- Floor and drip pan of a chiller, 550 × 1030 mm. Datum: middle of underside; z up, port end at −y.
- Wet unit: 280 kg. Castors at (±228, ±466), each with four M6 bolts 60 × 48 apart into tapped pads on the floor; two diagonal castors may carry everything.
- Corner posts stand on the floor in 35 × 40 corners. Post flanges, 2 thick, lie 17 behind the skin; M5 at z 46: sides y ±19, ±463; ends x ±226.
- Side panels stand at z 30 on pins with a 4 mm shank, screwed M4 into the base, 8 behind the skin, y ±92.75 and ±392.75.
- End panels, M5 at z 46: port end x −84, 211; control end x ±200. Port panel, M4 downward at z 30, x −212, −140, 9 behind the skin.
- M6 earth stud: control end, x 136, z 46.
- Leaks leave by a G1/2 socket: port end, x 10, z 12.
- 600 a year.

The base has to carry 280 kg, hold posts and panels flush, and lead leaks to one outlet. I cut it from 2 mm S235 sheet, fold it and powder-coat it, so one piece is floor, pan and sill.

- **Stepped rims.** Each edge rises to 30 mm, steps in 19 mm and rises again to 60 mm. The ledge carries the side panels and the port panel. The 19 mm is the 17 mm rebate plus the 2 mm post flange, which is screwed against the upper part.
- **Flat corners.** The rims stop at the posts, which stand on the floor there. Reliefs run 2 mm past each fold, so the bend does not tear into the corner. Water could escape at these corners, so they need separate dams.
- **Castors.** Two diagonal castors take 140 kg each. The bolts pass through 6.6 mm holes into the pads, which spread that load over the thin floor. The castors chosen are rated only 100 kg, 40 kg short of it, so I have asked the castors' designer for ones rated at least 140 kg, 75 mm high and with the 60 × 48 bolt pattern that the base is drilled for. They must be changed before the unit is built.
- **Drain hole.** It is 19 mm wide and starts 0.5 mm above the pan's floor. That cuts into the bend, so it is drilled after folding.

The part in CadQuery (millimetres):

```python
"""Base. The drain's hole reaches down into the bend, so it is drilled after folding."""

import cadquery as cq

BOTH = (1, -1)
CLEAR = {3: 3.4, 4: 4.5, 5: 5.5, 6: 6.6, 8: 9}
CLINCH = {4: (5.4, 7.9, 2), 5: (6.4, 8.7, 2), 6: (8.7, 11, 4)}  # shank, body, height
STANDOFF_D = {3: 4.2, 4: 7.1, 5: 7.1}
HALF_W, HALF_L = 275, 515
BASE_Z = 75  # the underside's height above the ground, from which the other Z values count too
FRAME_T = 2
REBATE = 17  # the posts' flanges lie this far behind the skin
SEAT = REBATE + FRAME_T  # and the base's own flanges lie behind them
OPEN_X, OPEN_Y = 240, 475  # half the openings between the corner posts
CORNER_R = 8
RELIEF = 2
SILL_Z, SILL_TOP = 105, 135  # ledge of the base, and its flange's edge
CENTRE_FACE = 21
POST_SCREW_X, POST_SCREW_Y, CENTRE_SCREW_Y = 226, 463, 19
SILL_SCREW_Z = 121
SIDE_SCREW_Y = (-POST_SCREW_Y, -CENTRE_SCREW_Y, CENTRE_SCREW_Y, POST_SCREW_Y)
SILL_STANDOFF_X = (-84, 211)
PORT_PANEL_SCREW_X, PORT_PANEL_SCREW_IN = (-212, -140), 9  # socket screws, for a ball-end key
PIN_D = 4  # tapped M4; the holes are drawn at the thread's full diameter
PIN_IN = 8
PIN_APART = 300
SIDE_Y = (OPEN_Y + CENTRE_FACE / 2) / 2
CASTOR_X = 228
CASTOR_Y = 466
CASTOR_HOLES = (48, 60)  # along y, along x
SPOUT_X, SPOUT_Z, SPOUT_HOLE = 10, 87, 19  # the drain: a G1/2 socket sits over this hole, which starts 0.5 above the pan's floor
FRAME_STUD = (136, HALF_L - SEAT - FRAME_T, SILL_SCREW_Z - BASE_Z)
GAUGE_SCREW_X = 200


def drill(body, points, way, d, depth):
    for point in points:
        body = body.cut(cq.Workplane(cq.Plane(origin=point, normal=way)).circle(d / 2).extrude(depth))
    return body


def folded(plane, half, rim, flange, length, t):
    """A folded sheet with a rim along both sides: bends have an inside radius of t."""
    side = [
        (half, 0),
        (half, rim),
        (half - SEAT, rim),
        (half - SEAT, flange),
        (half - SEAT - t, flange),
        (half - SEAT - t, rim - t),
        (half - t, rim - t),
        (half - t, t),
    ]
    sheet = (
        cq.Workplane(plane)
        .polyline(side + [(-x, z) for x, z in reversed(side)])
        .close()
        .extrude(length, both=True)
    )
    inside = (side[7], side[6], side[2])
    outside = (side[0], side[1], side[5])
    for corners, radius in ((inside, t), (outside, 2 * t)):
        places = [sheet.plane.toWorldCoords((hand * x, z)) for x, z in corners for hand in BOTH]
        edges = [sheet.edges(cq.selectors.NearestToPointSelector(place.toTuple())).val() for place in places]
        sheet = sheet.newObject(edges).fillet(radius)
    return sheet


def pan(rim, flange):
    """A sheet whose four rims step inward to a flange, with a flat ear under each corner post."""
    body = cq.Workplane("XY").rect(2 * HALF_W, 2 * HALF_L).extrude(FRAME_T).edges("|Z").fillet(CORNER_R)
    for plane, half, opening in (("XZ", HALF_W, OPEN_Y), ("YZ", HALF_L, OPEN_X)):
        reliefs = (
            cq.Workplane(plane)
            .pushPoints([(side * half, 0) for side in BOTH])
            .rect(4 * FRAME_T, 4 * FRAME_T)
            .extrude(opening - 0.5 + RELIEF, both=True)
        )
        body = body.cut(reliefs).union(folded(plane, half, rim, flange, opening - 0.5, FRAME_T))
    return body


def pan_nut_holes(body, z):
    """For the clinch nuts that the posts are screwed to."""
    for side in BOTH:
        body = drill(body, [(side * (HALF_W - SEAT), y, z) for y in SIDE_SCREW_Y], (-side, 0, 0), CLINCH[5][0], FRAME_T)
        body = drill(body, [(hand * POST_SCREW_X, side * (HALF_L - SEAT), z) for hand in BOTH], (0, -side, 0), CLINCH[5][0], FRAME_T)
    return body


def make_folded_base():
    sill, screws = SILL_Z - BASE_Z, SILL_SCREW_Z - BASE_Z
    base = pan(sill, SILL_TOP - BASE_Z)
    base = pan_nut_holes(base, screws)
    base = drill(base, [(x, SEAT - HALF_L, screws) for x in SILL_STANDOFF_X], (0, 1, 0), STANDOFF_D[5], FRAME_T)
    base = drill(base, [(side * GAUGE_SCREW_X, HALF_L - SEAT, screws) for side in BOTH], (0, -1, 0), STANDOFF_D[5], FRAME_T)
    base = drill(base, [(x, PORT_PANEL_SCREW_IN - HALF_L, sill) for x in PORT_PANEL_SCREW_X], (0, 0, -1), CLINCH[4][0], FRAME_T)
    base = drill(base, SILL_PINS, (0, 0, 1), PIN_D, FRAME_T)
    base = drill(base, CASTOR_BOLTS, (0, 0, 1), CLEAR[6], FRAME_T)
    return drill(base, [FRAME_STUD], (0, 1, 0), 6, FRAME_T)


CASTOR_BOLTS = [
    (x * CASTOR_X + i * CASTOR_HOLES[1] / 2, y * CASTOR_Y + j * CASTOR_HOLES[0] / 2, 0)
    for y in BOTH
    for x in BOTH
    for i in BOTH
    for j in BOTH
]
SILL_PINS = [
    (end * (HALF_W - PIN_IN), y + side * PIN_APART / 2, SILL_Z - FRAME_T - BASE_Z)
    for end in BOTH
    for y in (-SIDE_Y, SIDE_Y)
    for side in BOTH
]

base = make_folded_base()
base = drill(base, [(SPOUT_X, -HALF_L, SPOUT_Z - BASE_Z)], (0, 1, 0), SPOUT_HOLE, 2 * FRAME_T)

result = base
```
